A small video camera has to tilt ±80° inside a dry housing, and this part holds it. The datum is where the tilt axis crosses the lens axis.

The camera body is 27.8 mm square and 26 mm deep. Its lens is 20 mm in diameter and stands 18 mm out in front. Four M2 threads in the front face form a 22 mm square. The part swings in a frame window 40 mm wide and 66 mm high.

On one side a 4 mm motor shaft reaches to 14.5 mm from the centre, with a flat on its last 5 mm. On the other a 4.008 mm steel pivot reaches equally far. It is pressed in with about 2,000 N before the camera is fitted, over a 20 mm square anvil that stands inside your part. Torque is 0.3 N m, briefly 0.5. Ten a year.

I read this as a channel: a front plate for the camera, two cheeks for the axis, open behind so that the anvil and later the camera can go in. It is milled from 6061.

Over the cheeks it is 39 mm wide, 0.5 mm clear of the window on each side. The cheeks are 5 mm thick, which uses the full reach of shaft and pivot and leaves 29 mm between them for the camera. The front plate is 4 mm thick with a 21 mm hole for the lens. Its front lies 16 mm ahead of the axis, so the corners sweep √(23² + 16²) = 28 mm, inside the window's 33 mm.

The pivot's hole is reamed to 3.98 mm for a press fit, the shaft's to 4 mm. An M3 set screw enters from behind and bears on the shaft's flat. It leaves only 1 mm of cheek on either side, so it must be tightened with care.

The part in build123d (millimetres):

```python
"""Cradle."""

import math
from build123d import *

Z = Vector(0, 0, 1)
SIDES = (-1, 1)
CLEAR = {2: 2.4, 3: 3.4, 4: 4.5, 5: 5.5, 6: 6.6, 10: 11}
CRADLE_W, CRADLE_H, CRADLE_FRONT, CRADLE_BACK, CRADLE_T, CRADLE_CHEEK = 39, 46, -16, 7, 4, 5
MODULE_SCREW = 11
LENS_HOLE = 21
PIVOT_R = 2
PIVOT_PRESS = 3.98


def at(origin, z_dir=Z, x_dir=None):
    return Plane(origin=origin, x_dir=x_dir, z_dir=z_dir).location


def polar(r, angle, z=0):
    return Vector(r * math.cos(math.radians(angle)), r * math.sin(math.radians(angle)), z)


def radial(r, z, angles=(0, 90, 180, 270)):
    """Places on a cylinder, their z pointing outward."""
    return [at(polar(r, a, z), polar(1, a), Z) for a in angles]


class Bore(BasePartObject):
    """A flat-bottomed hole down from the work plane."""

    def __init__(self, d, depth):
        super().__init__(Solid.make_cylinder(d / 2, depth, Plane.XY.offset(-depth)), mode=Mode.SUBTRACT)


CRADLE_SCREW_X = (CRADLE_W - CRADLE_CHEEK) / 2
MODULE_SCREWS = [(a * MODULE_SCREW, b * MODULE_SCREW) for a in SIDES for b in SIDES]

with BuildPart() as piece:
    with BuildSketch(Plane.XY.offset(-CRADLE_BACK)):
        RectangleRounded(CRADLE_W, CRADLE_H, 2)
    extrude(amount=CRADLE_BACK - CRADLE_FRONT)
    with BuildSketch(Plane.XY.offset(-CRADLE_BACK)):
        Rectangle(CRADLE_W - 2 * CRADLE_CHEEK, CRADLE_H)
    extrude(amount=CRADLE_BACK - CRADLE_FRONT - CRADLE_T, mode=Mode.SUBTRACT)
    Hole(LENS_HOLE / 2)
    with Locations(*MODULE_SCREWS):
        Hole(CLEAR[2] / 2)
    for angle, d in ((0, 2 * PIVOT_R), (180, PIVOT_PRESS)):
        with Locations(*radial(CRADLE_W / 2, 0, [angle])):
            Bore(d, CRADLE_CHEEK)
    with Locations(at((CRADLE_SCREW_X, 0, -CRADLE_BACK), -Z)):
        Bore(3, CRADLE_BACK)

result = piece.part
```
